- Panel that closes the right shoulder of a lab instrument's cover, flush with it. Removed only from inside, with the cover open.
- Datum: centre of the housing at its seam, z up, mm.
- Opening: from x 85.2 over the right edge and down the side to z 32; y −202 to 71.7. On the side, its front edge slants from y −202 at z 73 to y −183.5 at z 32.
- Cover's surface: rises at 21° from z 69 at y −209 to z 100 at y −128, then runs level. The side leans in 2.5° from x 210 at z 0.
- A ledge round the opening lies 4 below that surface.
- Sockets 8.5 across and 6 deep, floor at z 90, at (100, −110), (100, 57), (185, 57). Screws of 2.9 come up through them and reach z 96.5.
- Painted to match; wiped with ethanol; 200 a year.

The surface and the ledge below it leave 4 mm, so that is the wall. I cast the panel in polyurethane, which takes the same paint as its surroundings, and a mould for 200 a year stays cheap.

It is one angled shell, top and side together, so no joint runs along the shoulder's edge. The draft of the side lets it leave the mould without slides. A gap of 0.6 mm all round allows for variation between castings.

Three bosses, 7.5 mm across and 6 mm long, drop into the sockets. They place the panel with 0.5 mm of play each way and take the thread-forming screws from below, so nothing shows outside. The pilot holes are 2.3 mm across and 7.5 mm deep. They end 2.5 mm under the painted face, deep enough for the screw without breaking through.

The part in CadQuery (millimetres):

```python
"""Hatch. Here z 0 lies 99 below the seam, which is the brief's datum."""

import math
import cadquery as cq

WIDTH, DEPTH, HEIGHT = 420, 424, 220
SEAM = 99
WALL = 4
DRAFT = 2.5
EDGE = 3
SLOPE, BROW, SHOULDER = 21, 168, 199
STEP_Y = 72
HATCH_X, HATCH_FRONT, HATCH_FOOT, HATCH_Z, HATCH_GAP = 85.2, -202, -183.5, 131, 0.6
HATCH_SCREWS = [(100, -110), (100, 57), (185, 57)]


def tan(degrees):
    return math.tan(math.radians(degrees))


def lean(z):
    """How far the drafted sides stand in from the seam."""
    return abs(z - SEAM) * tan(DRAFT)


BROW_Y = lean(BROW) - DEPTH / 2
LOW, HIGH = SEAM - 20, HEIGHT + 20

# side view of the cover, simplified: along the foot to the back, up, and forward over the shoulder to the brow
OUTLINE = [
    (-DEPTH / 2 - lean(LOW), LOW),
    (DEPTH / 2, LOW),
    (DEPTH / 2, SHOULDER),
    (BROW_Y + (SHOULDER - BROW) / tan(SLOPE), SHOULDER),
    (BROW_Y, BROW),
]


def drafted_sides(inset=0):
    """The space between the two drafted sides."""
    low = WIDTH / 2 - (LOW - SEAM) * tan(DRAFT) - inset
    high = WIDTH / 2 - (HIGH - SEAM) * tan(DRAFT) - inset
    return (
        cq.Workplane("XZ")
        .polyline([(-low, LOW), (low, LOW), (high, HIGH), (-high, HIGH)])
        .close()
        .extrude(DEPTH, both=True)
    )


shoulders = (
    cq.Workplane("YZ")
    .polyline(OUTLINE)
    .close()
    .extrude(WIDTH, both=True)
    .edges(cq.selectors.BoxSelector((-1, BROW_Y - 1, BROW - 1), (1, 0, SHOULDER + 1)))
    .fillet(6)
    .intersect(drafted_sides())
    .faces(">X")
    .edges("not(<Z or >Y)")
    .fillet(EDGE)
)

# the room inside the cover
inside = (
    cq.Workplane("YZ")
    .polyline(OUTLINE)
    .close()
    .offset2D(-WALL, "intersection")
    .extrude(WIDTH, both=True)
    .intersect(drafted_sides(WALL))
)

hatch_room = (
    cq.Workplane("YZ", origin=(HATCH_X + HATCH_GAP, 0, 0))
    .polyline([
        (HATCH_FOOT, HATCH_Z),
        (STEP_Y - 0.3, HATCH_Z),
        (STEP_Y - 0.3, 250),
        (HATCH_FRONT, 250),
        (HATCH_FRONT, BROW + 4),
    ])
    .close()
    .offset2D(-HATCH_GAP, "intersection")
    .extrude(WIDTH / 2)
)

hatch = shoulders.cut(inside).intersect(hatch_room)

# screw bosses under the top
screws = cq.Workplane("XY", origin=(0, 0, SHOULDER - WALL - 6)).pushPoints(HATCH_SCREWS)
hatch = hatch.union(screws.circle(3.75).extrude(7))
hatch = hatch.cut(
    cq.Workplane("XY", origin=(0, 0, SHOULDER - WALL - 6))
    .pushPoints(HATCH_SCREWS)
    .circle(2.3 / 2)
    .extrude(7.5)
)

result = hatch
```
